This bracket holds the motor that drives an indoor blimp forward.

Datum: the middle of a level crossbar, a carbon tube of 6 mm outside and 4 mm inside diameter that lies square to the craft's length and may be drilled. The motor hangs under it and points aft, its axis level. It is fixed through its base by four M2 screws on a 9 mm circle, which may enter by 2.5 mm at most. Its bell turns, 18.2 mm across, and the motor is 11.4 mm high. The shaft's end needs a clear hole in the middle. A 64 mm propeller sits behind the bell.

The top of the keel lies 98 mm below the datum, and struts pass 83 mm to each side at the bar's height, closer below it. Thrust is 0.65 N either way; motor torque peaks at 11 mN m. The bracket must not turn on the bar. 5 a year, indoors.

The turning bell must miss the sleeve on the bar and its screw boss, which reaches 3.5 mm below the bar's axis. The motor's axis lies 16 mm below the bar; less the bell's radius of 9.1 mm, about 3 mm stays free. Thrust on that lever gives 0.65 × 16 = 10 N mm. In the web, 12 mm wide and 4 mm thick, that is about 0.3 MPa, which PA12 hardly notices.

The sleeve is 14 mm long, slit on top, with an M2 screw through it and the tube, so the thrust line can't swing. The web runs straight down from it into a round plate of the bell's diameter, in line with the bar.

The plate is 4 mm thick for the screws' sake: an M2 × 6 then enters the motor by 2 mm and stops 0.5 mm short of the limit. A 4 mm hole clears the shaft. The part is sintered with the motor's seat level in the powder.

The model, in CadQuery:

```python
"""Surge mount. Hangs the surge motor under the middle of the crossbar, pointing aft."""

import math
import cadquery as cq

BAR_D = 6
PLAY = 0.1
COLLAR_WALL = 2.2
LEAD_IN = 0.4
SLEEVE_SPAN = 13
SLEEVE_BOSS_D = 7
SLEEVE_HOLE = 2.2
EAR = 7.6
SLIT = 1.8
SCREW_OUT = 4.3
M2_HOLE = 2.4
M2_NUT_AF = 4.1
NUT_SINK = 1.6
SMALL = dict(d=18.2, h=11.4, base=15.7, stator=14, stack=4, shaft=1.5, stud=5, seat=7.5, mx=9, my=9, thread=2, deep=2.5, bearing=(2, 5, 2))  # outrunner 1404
MOTOR_TURN = 45  # of the screw cross on its plate
PLATE_T = 4
SURGE_DROP, SURGE_FACE, SURGE_COLLAR_L = 16, -2, 14
UP = (True, True, False)


def sleeve_r(d):
    return (d + PLAY) / 2 + COLLAR_WALL


def nut_seat(hole=M2_HOLE, reach=EAR):
    """Room for an M2 nut that stands on the aft end of the sleeve's span, and for its screw."""
    seat = cq.Workplane("YZ", origin=(-SLEEVE_SPAN / 2, 0, 0))
    nut = seat.polygon(6, M2_NUT_AF / math.cos(math.pi / 6)).extrude(-3)
    return nut.union(seat.circle(hole / 2).extrude(reach))


def bore(d, length):
    """A hole along y, with a lead-in at both ends."""
    r, end = d / 2, length / 2
    return (
        cq.Workplane("XY")
        .polyline([
            (0, -end),
            (r + LEAD_IN, -end),
            (r, -end + LEAD_IN),
            (r, end - LEAD_IN),
            (r + LEAD_IN, end),
            (0, end),
        ])
        .close()
        .revolve(360, (0, 0, 0), (0, 1, 0))
    )


def collar(d, length):
    return (
        cq.Workplane("XZ", origin=(0, length / 2, 0))
        .circle(sleeve_r(d))
        .extrude(length)
        .edges("%CIRCLE")
        .chamfer(0.5)
    )


# The collar's screw goes through the tube, so that washer and nut only press the nylon onto it.
boss = (
    cq.Workplane("YZ", origin=(SLEEVE_SPAN / 2, 0, 0))
    .circle(SLEEVE_BOSS_D / 2)
    .extrude(-(SLEEVE_SPAN + NUT_SINK))
)
slit = cq.Workplane("XY").box(SLIT, SURGE_COLLAR_L, BAR_D / 2 + SCREW_OUT + EAR, centered=UP)

# The plate under the motor's base, and the room for its four screws and the shaft's end.
surge_seat = cq.Workplane("YZ", origin=(SURGE_FACE, 0, -SURGE_DROP))
plate = surge_seat.circle(SMALL["d"] / 2).extrude(PLATE_T)
screws = surge_seat.polarArray(SMALL["mx"] / 2, MOTOR_TURN, 360, 4).circle(M2_HOLE / 2).extrude(PLATE_T)
opening = surge_seat.circle(4 / 2).extrude(PLATE_T)

web = (
    cq.Workplane("XY", origin=(SURGE_FACE + PLATE_T / 2, 0, -SURGE_DROP))
    .box(PLATE_T, SURGE_COLLAR_L - 2, SURGE_DROP, centered=UP)
)

result = (
    collar(BAR_D, SURGE_COLLAR_L)
    .union(boss)
    .union(plate)
    .union(web)
    .cut(bore(BAR_D + PLAY, SURGE_COLLAR_L))
    .cut(slit)
    .cut(nut_seat(SLEEVE_HOLE, SLEEVE_SPAN))
    .cut(screws)
    .cut(opening)
)
```
